- Filters water through the flat top of a pool robot's debris basket, which is a plastic frame.
- The frame has four windows there, all 132 mm long: two of 50 mm width in the middle and one of 39 mm at each side, with 6 mm ribs between them. Together they span 132 x 196 mm.
- Water flows from inside the basket outwards.
- It must hold back 150 micron. A second basket has the same windows and needs 60 micron, another 20,000 a year.
- Worst load: fully clogged, 0.05 bar over the windows, about 120 N in all.
- Chlorinated water, sand, and rinsing with a garden hose.
- 20,000 a year.

One panel over all four windows is quicker to place than four small ones. I use woven polyester, 0.4 mm thick, which has even openings and rinses clean.

The panel is 138 x 202 mm with corners of 7 mm radius, so it laps the windows by 3 mm all round. The frame is moulded over that edge, and no glue or clamping strip is needed. The mesh lies on the inside of the frame. The flow then presses it against the ribs instead of peeling it off, and at full clogging it only has to span 50 mm.

It is a plain flat outline, so a steel-rule die cuts it from the roll. As the windows are the same in both baskets, one die serves both grades of cloth.

The part in build123d (millimetres):

```python
"""Main mesh."""

import math
from build123d import *

BASKET = [(175, 45), (129, 46), (125, 105), (20, 175)]
WINDOW_Y = 98
MESH_LAP = 3
TOP_WINDOW, SLOPE_WINDOW, FLOOR_WINDOW = (34, 166), (36, 116), (141, 166)
SIDE_WINDOW = [(166, 62, 4), (166, 191, 4), (44, 189, 3), (135, 124, 10), (142, 62, 4)]
MESH_T = 0.4


def oblong(x0, x1, y0, y1, r=0):
    return [(x0, y0, r), (x1, y0, r), (x1, y1, r), (x0, y1, r)]


def outline(corners, inset=0.0, plane=Plane.XY):
    """The sketch through corners (x, y, radius), drawn in by inset."""
    if sum(a[0] * b[1] - a[1] * b[0] for a, b in zip(corners, corners[1:] + corners[:1])) < 0:
        corners = corners[::-1]
    points, bends = [Vector(*c[:2]) for c in corners], []
    for k, p in enumerate(points):
        a, b = (p - points[k - 1]).normalized(), (points[(k + 1) % len(points)] - p).normalized()
        turn = math.atan2(a.cross(b).Z, a.dot(b))
        inward = Vector(0, 0, 1).cross(a + b).normalized()
        p, r = p + inward * (inset / math.cos(turn / 2)), corners[k][2] if len(corners[k]) > 2 else 0
        r = max(r - math.copysign(1, turn) * inset, 0.3) if r else 0
        reach = r * math.tan(abs(turn) / 2)
        bends.append([p - a * reach, p + inward * math.copysign(r / math.cos(turn / 2) - r, turn), p + b * reach] if r else [p])
    edges = []
    for bend, following in zip(bends, bends[1:] + bends[:1]):
        if len(bend) > 1:
            edges.append(Edge.make_three_point_arc(*bend))
        edges.append(Edge.make_line(bend[-1], following[0]))
    return plane.location * Face(Wire(edges))


def mesh_outline(wall):
    """A flat panel, which laps the frame round its windows."""
    (x0, z0), (x1, z1) = BASKET[2:]
    spans = {"top": (TOP_WINDOW, 1), "floor": (FLOOR_WINDOW, 1), "slope": (SLOPE_WINDOW, math.hypot(x1 - x0, z1 - z0) / (x0 - x1))}
    if wall == "side":
        return [(x - TOP_WINDOW[1], z, r) for x, z, r in SIDE_WINDOW]
    (start, end), longer = spans[wall]
    return oblong((start - end) * longer, 0, -WINDOW_Y, WINDOW_Y, 4)


wall = "top"

with BuildPart() as panel:
    extrude(outline(mesh_outline(wall), -MESH_LAP), MESH_T)

result = panel.part
```
